Inside a robot's forearm, thin wires pass a running belt pulley on their way through the hollow wrist axis. Something must keep them off it. Datum: wrist axis, with x pointing away from the motor.

- Pulley: 41.4 mm over its flanges. Its belt runs toward −x, 40 mm wide over both strands. The pulley's screw heads end 2.5 mm below the guard's plane.
- Two posts with M4 threads stand between the strands at x −57, y ±10, and set that plane.
- A plastic tube, 17 mm across, comes up on the axis with the wires inside and ends 4.5 mm above the plane.
- The wires are then held by a double P-clip with an M5 screw at x −36, y 10.5. The space beneath is hard to reach once the piece is on.
- A hand may press anywhere with 50 N while wires are laid.
- Dry and closed in; 400 a year.

A flat plate is enough, laser cut from 3 mm S235 and zinc plated. Its round end has a radius of 24 mm, 3.3 mm more than the pulley's flanges, and it runs back over the belt to the posts at almost the same width.

It hangs out from two screws, so I check the far edge. There 50 N acts 81 mm from the posts, where the holes leave 37 × 3 mm of section: about 73 MPa. The plate itself bends some 0.4 mm there, well short of the 2.5 mm down to the turning screw heads.

A 19 mm hole clears the plastic tube by 1 mm all round. The tube's end stands 1.5 mm above the plate's outer face, so the wires bend over plastic and not over a cut steel edge. The clip's M5 thread is tapped straight into the plate, since a nut beneath would be hard to hold once the guard is on.

The model, in FreeCAD:

```python
"""Pulley guard. It covers the pulley, its screws and the belt next to it. The plastic tube reaches through it, and the wrist's wires are clipped on its outer face."""

import math
import FreeCAD as App
import Part
from FreeCAD import Vector

CLEAR = {3: 3.4, 4: 4.5, 5: 5.5, 6: 6.6, 8: 9, 10: 11, 16: 18}


def polar(r, angle, centre=(0, 0)):
    return centre[0] + r * math.cos(math.radians(angle)), centre[1] + r * math.sin(math.radians(angle))


def arcs(discs):
    """An outline is a band drawn anticlockwise round discs (u, v, r). Gives each disc with the angles at which the band meets and leaves it."""
    normals = [math.degrees(math.atan2(b[1] - a[1], b[0] - a[0]) + math.asin((a[2] - b[2]) / math.dist(a[:2], b[:2]))) - 90 for a, b in zip(discs, discs[1:] + discs[:1])]
    return [(disc, a, a + (b - a) % 360) for disc, a, b in zip(discs, normals[-1:] + normals, normals)]


def outline(discs):
    bends = [[Vector(*polar(r, t, (u, v)), 0) for t in (a, (a + b) / 2, b)] for (u, v, r), a, b in arcs(discs)]
    edges = []
    for this, after in zip(bends, bends[1:] + bends[:1]):
        edges.append(Part.Arc(*this).toShape())
        edges.append(Part.LineSegment(this[2], after[0]).toShape())
    return Part.Wire(edges)


def holes(spots, d, depth):
    """Holes drilled up from the XY plane."""
    return [Part.makeCylinder(d / 2, depth, Vector(u, v, 0)) for u, v in spots]


GUARD_SPOTS = [(-57, -10), (-57, 10)]


def clip_reach(d, way=0):
    """From a P-clip's screw to the middle of its first bundle, or a further one: across, and up from its foot."""
    return d / 2 + 6.5 + way * (d + 1), d / 2 + 2.3


CLIPS = {"Wrist clip": (3.5, 2)}  # bore and ways
GUARD_T, GUARD_OUTLINE = 3, [(0, 0, 24), (-56, 15, 8), (-56, -15, 8)]
GUARD_SCREWS = holes(GUARD_SPOTS, CLEAR[4], GUARD_T)
GUARD_CLIP = holes([(-36, clip_reach(CLIPS["Wrist clip"][0], 0.5)[0])], 5, GUARD_T)

guard = Part.Face(outline(GUARD_OUTLINE)).extrude(Vector(0, 0, GUARD_T))
for hole in holes([(0, 0)], 19, GUARD_T) + GUARD_SCREWS + GUARD_CLIP:
    guard = guard.cut(hole)

result = guard
Part.show(result)
```
